In a battery blind drive, this shaft carries the last gear inside the gearbox and the chain wheel outside it. 60,000 are needed a year.

Heights run along the axis from the rear face of the rear bush.

- Bushes: 6 mm bore, oil-filled bronze, at 0 to 4 mm and 15.5 to 19.5 mm. A 6 x 12 x 0.3 mm washer lies against each, on the inner side.
- Gear: at 10.9 to 14.9 mm, 8.00 mm bore with one flat 3.22 mm from the axis; it must not slip or shift.
- Chain wheel: seats at 22.6 mm; 6.06 mm bore, 7 mm deep, with two flats 4.12 mm apart. It goes on and off by hand.
- Load: up to 65 N of chain or cord pull at 27.1 mm, across the axis, and 0.57 N·m of torque.
- Up to 30 rpm, either way.
- Free space behind the rear bush: 1.8 mm.

The shaft slides in bronze and gets its load outside the bearings, so surface and straightness matter most. C45 is turned from bar, milled, hardened, and ground to 5.94 mm, which leaves 0.06 mm of play in the bushes.

An 8.02 mm collar between the washers fixes the shaft lengthwise, with about 0.4 mm of total end play. The gear presses on its front end with 0.02 mm of interference, and a flat milled there carries the torque.

At the wheel's end two flats, 4 mm apart and 7 mm long, leave a shoulder at 22.6 mm for the wheel to sit on. Two flats share the pressure on the wheel's bore. This is also the weakest section: 570 N·mm / (0.22 x 4² x 5 mm³) is about 32 MPa in torsion. Bending at the front bush's face is 65 N x 7.6 mm / 20.6 mm³ = 24 MPa. Both are low for this steel. Chamfers at both ends help assembly.

The model, in CadQuery:

```python
"""Output shaft. z runs toward the chain wheel; the rear face of the rear bush, where the brief's heights start, is at z = 3.6."""

import cadquery as cq

OUTPUT_ZS = (14.5, 18.5)
SHAFT_D = 6
JOURNAL_D = 5.94
SHAFT_ZS = (3, 33.2)
SHAFT_FLAT = 2
COLLAR_D, COLLAR_Z, COLLAR_FLAT = 8, 8, 3.2
GEAR_PRESS = 0.02
WHEEL_Z = 26.2


def shaft_profile():
    journal, collar, (z0, z1), top = JOURNAL_D / 2, (COLLAR_D + GEAR_PRESS) / 2, SHAFT_ZS, OUTPUT_ZS[1]
    return [(0, z0), (journal - 0.4, z0), (journal, z0 + 0.4), (journal, COLLAR_Z), (collar, COLLAR_Z), (collar, top - 0.4), (collar - 0.4, top),
            (journal, top), (journal, z1 - 0.5), (journal - 0.5, z1), (0, z1)]


shaft = cq.Workplane("XZ").polyline(shaft_profile()).close().revolve(360, (0, 0), (0, 1))

flat_x = (SHAFT_FLAT + SHAFT_D) / 2
shaft_flats = (
    cq.Workplane("XY", origin=(0, 0, WHEEL_Z))
    .pushPoints([(-flat_x, 0), (flat_x, 0)])
    .rect(SHAFT_D - SHAFT_FLAT, 2 * SHAFT_D)
    .extrude(SHAFT_ZS[1] - WHEEL_Z)
)

collar_flat = (
    cq.Workplane("XY", origin=(0, 0, OUTPUT_ZS[0]))
    .center((COLLAR_FLAT + COLLAR_D) / 2, 0)
    .rect(COLLAR_D - COLLAR_FLAT, 2 * COLLAR_D)
    .extrude(OUTPUT_ZS[1] - OUTPUT_ZS[0])
)

result = shaft.cut(shaft_flats).cut(collar_flat)
```
